Turning a cabinet's door handle slides two of these, one to the top corner and one to the bottom, to hold the door on its gasket. Datum: the handle's axis, y toward the corner.
- Crank pin: a bush 7.92 mm across and 4.4 long under a 12 mm head, at (-23, 19.3) latched and (-19.3, -23) released.
- Guide on the door: a slot 15.2 × 4.6 at (0, 632).
- Keeper on the body: a plate 30 wide whose near edge is at y 675.6 at the top and 677.6 at the bottom. The part bears on its rear face, which is level with the crank's rear face once the door is home.
- The door starts 2.5 mm further out and must be drawn in.
- Released, everything must stay below y 657 to clear the opening.
- 100 N across the part at the keeper.
- 1,000 a year.

Two positions set the length. Latched, the straight part must lie on the keeper; released, the tip must clear the opening. With 662 mm from eye to bend, about 2 mm of flat lies on the further keeper, and the released tip stops 3 mm short of the opening's edge. That overlap is small, so the handle must reach its stop.

The last 15 mm is bent back by 15°. This gives 3.9 mm of lead, enough to catch the keeper while the door still stands 2.5 mm out.

A 14 × 4 mm section runs freely in the guide. The keeper's load acts about 48 mm beyond it: 100 × 48 / (14 × 4² / 6) = 129 MPa, which S235 carries. The rod also gives. With 613 mm between crank pin and guide, 100 N would bend a rod 4 mm thick throughout by 100 × 48² × (613 + 48) / (3 × 210,000 × 14 × 4³ / 12) = 3.2 mm at the keeper. That is more than the 2.5 mm by which the door is drawn in, and the corner would come off its gasket.

So the rod is 6 mm thick from 12 to 600 mm from its eye. The guide's slot and the crank's bush take only 4 mm, but this stretch meets neither: it starts beyond the bush's head, and ends 13 mm short of the guide when latched and further off when released. Under 100 N it adds 100 × 48² × 600³ / (3 × 210,000 × 613² × 14 × 6³ / 12) = 0.83 mm at the keeper, the thin 13 mm up to the guide 0.19 mm and the 48 mm beyond it 0.24 mm. That makes 1.3 mm. The slot is centred on the bush's length, so the door also gives 4.4 / 2 + 4.6 / 2 - 4 = 0.5 mm before the rod bears in it, and the gasket stays squeezed by 0.7 mm. The gasket alone presses far less: about 600 mm of it hangs on each rod, at 0.05 N a mm. These 30 N bend the rod 0.4 mm, which with the same play leaves 1.6 of the 2.5 mm by which the gasket was squeezed.

The thick stretch can't pass the slot, so the rod enters the guide tip first, with its eye tilted away from the door until the bend is through. The blank is cut by laser from 6 mm sheet, its rear face milled down to 4 mm at both ends, its tip set on the brake, the 8 mm eye drilled to fit the bush, and the rod zinc plated because it slides.

The model, in build123d:

```python
"""Latch rod. From its eye along +y; the bent tip rides onto the keeper and draws the door's corner in"""

import math
from build123d import *

ROD_L = 662
ROD_W = 14
ROD_T = 4
ROD_LEAD = (15, 15)
ROD_MIDDLE = (12, 600, 6)  # stiffer between crank and guide: from, to, thickness
BUSH_D = 8
UP = (Align.CENTER, Align.CENTER, Align.MIN)
CUT = Mode.SUBTRACT


def folded(points, t, coat=0):
    """Section of sheet t thick along a middle line, each bend with an inside radius of t; a coat adds to both its faces."""
    spots = [Vector(*p) for p in points]
    ways = [(b - a).normalized() for a, b in zip(spots, spots[1:])]
    lefts = [Vector(-w.Y, w.X) for w in ways]
    sides = across(t + 2 * coat)
    edges = [Edge.make_line(*[p + n * side for side in sides]) for p, n in ((spots[0], lefts[0]), (spots[-1], lefts[-1]))]
    for side in sides:
        last = spots[0] + lefts[0] * side
        for corner, a, b, na, nb in zip(spots[1:], ways, ways[1:], lefts, lefts[1:]):
            radius = math.copysign(1.5 * t, a.cross(b).Z)
            centre = corner + (na + nb) * (radius / (1 + a.dot(b)))
            arc = [centre + n * (side - radius) for n in (na, (na + nb).normalized(), nb)]
            edges += [Edge.make_line(last, arc[0]), Edge.make_three_point_arc(*arc)]
            last = arc[2]
        edges.append(Edge.make_line(last, spots[-1] + lefts[-1] * side))
    return Face(Wire(edges))


def run(section, plane, length, mode=Mode.ADD):
    """Extrudes a section evenly to both sides of a plane."""
    extrude(plane.offset(-length / 2) * section, amount=length, dir=plane.z_dir, mode=mode)


def across(size):
    return -size / 2, size / 2


def holes(spots, d, start, end, plane=Plane.XY):
    with Locations(*[plane.location * Pos(u, v, (start + end) / 2) for u, v in spots]):
        Cylinder(d / 2, abs(end - start), mode=CUT)


def polar(radius, degrees):
    return radius * math.cos(math.radians(degrees)), radius * math.sin(math.radians(degrees))


reach, rise = polar(*ROD_LEAD)
start, end, thick = ROD_MIDDLE
with BuildPart() as rod:
    run(folded([(0, ROD_T / 2), (ROD_L, ROD_T / 2), (ROD_L + reach, ROD_T / 2 + rise)], ROD_T), Plane.YZ, ROD_W)
    with Locations((0, (start + end) / 2, 0)):
        Box(ROD_W, end - start, thick, align=UP)  # both ends are milled down to ROD_T
    Cylinder(ROD_W / 2, ROD_T, align=UP)
    holes([(0, 0)], BUSH_D, 0, ROD_T)

result = rod.part
```
